- Holds a lift motor on the end of a drone's boom.
- Datum: the motor's axis crosses the boom's axis at 0; y along the boom, z up, in mm.
- Boom: carbon tube 25 × 23, starting at y 43, with a 3.2 hole underneath at y 52 that fixes the motor's lean. Three-wire loom out of its end.
- A clamp cap 14 long presses the tube down at y 60, by M4 screws at x ±18.
- Motor: base 44 wide, face at z -0.5, four M3 threads 4.5 deep on a 25 circle.
- Controller: 30 × 52 × 11, taped underneath at y -30 to 22. It needs a path for its heat.
- Fairing screws, 2.9, pass at x ±18, y 37. Room inside: 73 wide and 22 deep at y 0, 51 and 18 at y 64.
- Load: 73 N of thrust, 2 N m of torque, vibration.
- Rain. 160 a year.

Three jobs meet here: a true motor face, a seat for the tube, and a heat path for the controller. Milled 6061 does all three.

The plate is 7 mm thick and 44 mm wide. A window of 26 × 20 mm at the tube's mouth lets the loom drop to the controller. It leaves two arms, 9 mm wide, and these are the weakest place. At the fairing holes 73 N × 37 mm acts on 91 mm³, or 30 MPa, so vibration has ample margin.

Behind the window a keel deepens the piece to z -15.5. That leaves 3 mm under the tube's half-round seat, which is 24 mm long. A tight 2.97 mm hole through the keel takes a pin into the tube, so the lean repeats whenever the mount is refitted.

The motor screws' heads sink 3.4 mm, and the controller lies flat against the metal. Window corners of 4.5 mm suit an ordinary cutter.

The model, in build123d:

```python
"""Motor mount."""

import math
from build123d import *

BOOM_X, BOOM_Z, BOOM_D, ROTORS_Y, CANT = 654, 360, 25, (-480, 640), 2.5
CLAMP_W = 44
CLAMP_PITCH = 36
SPLIT = 0.5
MOUNT_T, MOUNT_END, MOUNT_KEEL_W, MOUNT_KEEL_Z, MOUNT_WINDOW, MOUNT_WINDOW_W = 7, 68, 29, -15.5, (24, 44), 26
MOUNT_PIN_Y = 52
MOUNT_CAP_Y = 60
NACELLE_SCREWS = (18, 37)
LIFT_MOTOR_PCD = 25
CUT = Mode.SUBTRACT


def rod(a, b, d):
    a, b = Vector(a), Vector(b)
    return Solid.make_cylinder(d / 2, (b - a).length, Plane(a, z_dir=b - a))


def outline(corners, radius=0):
    """A flat face through corners (u, v) or (u, v, radius)."""
    points, bends = [Vector(c[0], c[1]) for c in corners], []
    for k, (corner, p) in enumerate(zip(corners, points)):
        r = corner[2] if len(corner) > 2 else radius
        back, on = (points[k - 1] - p).normalized(), (points[(k + 1) % len(points)] - p).normalized()
        half = math.radians(back.get_angle(on)) / 2
        reach = r / math.tan(half)
        bends.append((p + back * reach, p + (back + on).normalized() * (r / math.sin(half) - r), p + on * reach) if r else (p,))
    edges = []
    for bend, following in zip(bends, bends[1:] + bends[:1]):
        if len(bend) == 3:
            edges.append(Edge.make_three_point_arc(*bend))
        if (following[0] - bend[-1]).length > 1e-6:
            edges.append(Edge.make_line(bend[-1], following[0]))
    face = Face(Wire(edges))
    return face if face.normal_at().Z > 0 else -face


def rectangle(us, vs, grow=0):
    return [(us[0] - grow, vs[0] - grow), (us[1] + grow, vs[0] - grow), (us[1] + grow, vs[1] + grow), (us[0] - grow, vs[1] + grow)]


def upright(corners, z0, z1, radius=0):
    """A plan view (x, y) drawn up from z0 to z1."""
    return Solid.extrude(Plane.XY.offset(z0) * outline(corners, radius), (0, 0, z1 - z0))


def other(place):
    """The matching place on the right side."""
    p = Plane(place)
    return Plane((-p.origin.X, p.origin.Y, p.origin.Z), x_dir=(p.x_dir.X, -p.x_dir.Y, -p.x_dir.Z), z_dir=(-p.z_dir.X, p.z_dir.Y, p.z_dir.Z)).location


def both(*places):
    return [*places, *map(other, places)]


def circle_of(d, count, start=0):
    return [(d / 2 * math.cos(math.radians(start + 360 * k / count)), d / 2 * math.sin(math.radians(start + 360 * k / count))) for k in range(count)]


TUBE_AT = Pos(BOOM_X, 0, BOOM_Z) * Rot(0, CANT, 0)
MOUNTS = both(TUBE_AT * Pos(0, ROTORS_Y[0], 0), TUBE_AT * Pos(0, ROTORS_Y[1], 0) * Rot(0, 0, 180))
CLAMP_SIDES = (CLAMP_PITCH / 2, -CLAMP_PITCH / 2)
MOUNT_OUTLINE = [(-CLAMP_W / 2, -CLAMP_W / 2, CLAMP_W / 2), (CLAMP_W / 2, -CLAMP_W / 2, CLAMP_W / 2), (CLAMP_W / 2, MOUNT_END, 3), (-CLAMP_W / 2, MOUNT_END, 3)]
MOUNT_KEEL = [(x, y, 2) for x, y in rectangle((-MOUNT_KEEL_W / 2, MOUNT_KEEL_W / 2), (MOUNT_WINDOW[1], MOUNT_END))]
MOUNT_WINDOW_OUTLINE = [(x, y, 4.5) for x, y in rectangle((-MOUNT_WINDOW_W / 2, MOUNT_WINDOW_W / 2), MOUNT_WINDOW)]
MOTOR_SCREWS = circle_of(LIFT_MOTOR_PCD, 4, 45)
MOTOR_SCREW_SINK, MOUNT_EYE, PIN_HOLE = 3.4, 11, 2.97
MOUNT_UNDER = -SPLIT - MOUNT_T


def make_motor_mount():
    with BuildPart() as mount:
        add(upright(MOUNT_OUTLINE, MOUNT_UNDER, -SPLIT))
        add(upright(MOUNT_KEEL, MOUNT_KEEL_Z, MOUNT_UNDER))
        add(upright(MOUNT_WINDOW_OUTLINE, -20, 0), mode=CUT)
        add(rod((0, sum(MOUNT_WINDOW) / 2, 0), (0, MOUNT_END + 1, 0), BOOM_D), mode=CUT)
        Cylinder(MOUNT_EYE / 2, 40, mode=CUT)
        with Locations(*[(x, y, MOUNT_UNDER) for x, y in MOTOR_SCREWS]):
            Cylinder(1.7, 40, mode=CUT)
            Cylinder(3, 2 * MOTOR_SCREW_SINK, mode=CUT)
        with Locations(*both(Pos(*NACELLE_SCREWS))):
            Cylinder(1.7, 40, mode=CUT)
        with Locations(*[(x, MOUNT_CAP_Y) for x in CLAMP_SIDES]):
            Cylinder(2, 40, mode=CUT)  # M4
        with Locations((0, MOUNT_PIN_Y)):
            Cylinder(PIN_HOLE / 2, 40, mode=CUT)  # reamed tight for the pin that sets the cant
    return mount.part


def copies(places, piece):
    return [(place, piece) for place in places]


result = [piece for place, piece in copies(MOUNTS, make_motor_mount())][0]
```
